On the low-stage side of a fuel cell engine's air compressor, a spacer must hold the wheel 14.5 mm from the shaft's shoulder and limit the air that leaks along the shaft into the motor. The shaft is 17-4PH steel, with a seat 11.03 mm across that runs 13 mm from the shoulder and then tapers down to the wheel's seat; an M8 nut clamps wheel and spacer against the shoulder. From 7 to 14 mm off the shoulder the spacer runs inside a fixed plate with a 20.3 mm bore. It turns at 100,000 rpm on foil bearings with 0.03 mm of radial play, in warm air without oil. 300 engines a year take one each.

Two things decide this ring: its ends, which set the wheel square, and its outside, which seals by a narrow gap.

I turn it from 17-4PH, the shaft's own steel, so heat does not change the fit. Both ends are then ground parallel. The nut's clamping force passes through them, and a wedge-shaped spacer would bend the slim end of the shaft.

- The 11.00 mm bore is 0.03 mm tight on its seat, so the ring cannot shift and upset the balance. Reckoned as for a thin ring at its outer radius, spin adds a stress of 7,800 × (10,472 × 0.010)² = 86 MPa at full speed. That opens the bore by about 0.005 mm, and the fit stays tight.
- The outside is 20 mm, which leaves 0.15 mm all round in the plate: five times the bearings' play, yet a leak path of only π × 20.15 × 0.15 = 9.5 mm².

The outside stays a plain cylinder, which is easy to balance.

The part in CadQuery (millimetres):

```python
"""Shaft sleeve. X runs along the shaft from the middle of the motor: the shoulder is at x = 82, the wheel at x = 96.5."""

import cadquery as cq

MOTOR_HALF = 70
SHIELD_T = 10
BACK_PLATE_T = 16
WHEEL_X = MOTOR_HALF + SHIELD_T + BACK_PLATE_T

SHIELD_X = MOTOR_HALF + SHIELD_T
SHOULDER_X = SHIELD_X + 2
HUB_X = WHEEL_X + 0.5
HUB_D = 20
HUB_BORE = 11

result = (
    cq.Workplane("YZ", origin=(SHOULDER_X, 0, 0))
    .circle(HUB_D / 2)
    .circle(HUB_BORE / 2)
    .extrude(HUB_X - SHOULDER_X)
)
```
